Please design the moving half of the hip's end stop. It turns with the lever and points away from it.

Datum: hip axis, on the reducer's output face. The arm is clamped between that face, 38 across, and a shaft end 35 across, by eight M5 screws on a 27 circle, the first 22.5° from square to the arm. The shaft's 13.98 pilot passes through. A 3 mm dowel, 10 from the axis on the side away from the arm, fixes it to the shaft.

Two fixed posts stand 20 to 35 out. They leave 135° of swing to a bar 28 wide, including a 15 × 5 × 3 buffer on each flank. The drive's 22 N m press one with 800 N. A 6 × 2.5 magnet must pass over a sensor at radius 39.5.

The case leaves 46 over that swing; screw heads lie 0.5 below the face. 400 a year, for both sides.

Everything here lies in one plane, so a flat plate will do: 6061-T6, 4.76 thick, laser-cut. The pilot, screw, dowel and magnet holes are then drilled or reamed in a jig.

The arm is 22 wide, which with two buffers makes the 28 that the posts allow for. Just outside the hub, 800 N act on a lever of about 11 mm: 800 × 11 / 384 mm³ = 23 MPa. The straight flanks run to 36 mm, so each buffer is backed over its full length. The plate's thickness matches the buffer's 5 mm height closely.

The round hub, 40 across, leaves 3.7 mm outside the screw holes. Beyond the buffers the arm narrows to a nose that ends at 45 mm, inside the case, with at least 2.4 mm round the magnet's hole.

The outline and holes are symmetrical about the arm's middle line. The same piece can be turned over and used on either hip.

The model, in CadQuery:

```python
"""Stop arm. The hub's screws clamp it between the reducer's output and the assist shaft; it points straight away from the lever, and is the same either way up."""

from math import cos, radians, sin
import cadquery as cq

CLEAR = {2.5: 2.9, 3: 3.4, 4: 4.5, 5: 5.5}
PRESS = 0.02
OUTPUT_PCD = 27
OUTPUT_SCREWS = 8
PILOT_D = 14
STOP_REACH = (20, 35)
STOP_ARM = 4.76
STOP_ARM_WIDTH = 22
STOP_ARM_SEAT = PILOT_D + 0.03
CLOCK_PIN_D = 3
HUB_PIN_AT = (0, -10)
HOME_R = 39.5
HOME_NOSE = 5.5
MAGNET_SEAT = 6.1
HUB_R = 20


def polar(radius, angle):
    return radius * cos(radians(angle)), radius * sin(radians(angle))


def ring(pcd, count, start=0, at=(0, 0)):
    """The places of a bolt circle."""
    return [(at[0] + x, at[1] + y) for x, y in (polar(pcd / 2, start + k * 360 / count) for k in range(count))]


HUB_HOLES = ring(OUTPUT_PCD, OUTPUT_SCREWS, 22.5)

half, far = STOP_ARM_WIDTH / 2, STOP_REACH[1]
edge = [(half, 0), (half, far + 1), (HOME_NOSE, HOME_R + HOME_NOSE)]
blade = (
    cq.Workplane("XY")
    .polyline(edge + [(-x, y) for x, y in reversed(edge)])
    .close()
    .extrude(STOP_ARM)
    # shoulders, then nose
    .edges("|Z").filter(lambda e: abs(e.Center().y - (far + 1)) < 0.01).fillet(1)
    .edges("|Z and >Y").fillet(4)
)
arm = cq.Workplane("XY").circle(HUB_R).extrude(STOP_ARM).union(blade)
for places, d in (([(0, 0)], STOP_ARM_SEAT), (HUB_HOLES, CLEAR[5]), ([HUB_PIN_AT], CLOCK_PIN_D - PRESS), ([(0, HOME_R)], MAGNET_SEAT)):
    arm = arm.faces(">Z").workplane(origin=(0, 0, 0)).pushPoints(places).hole(d)

result = arm
```
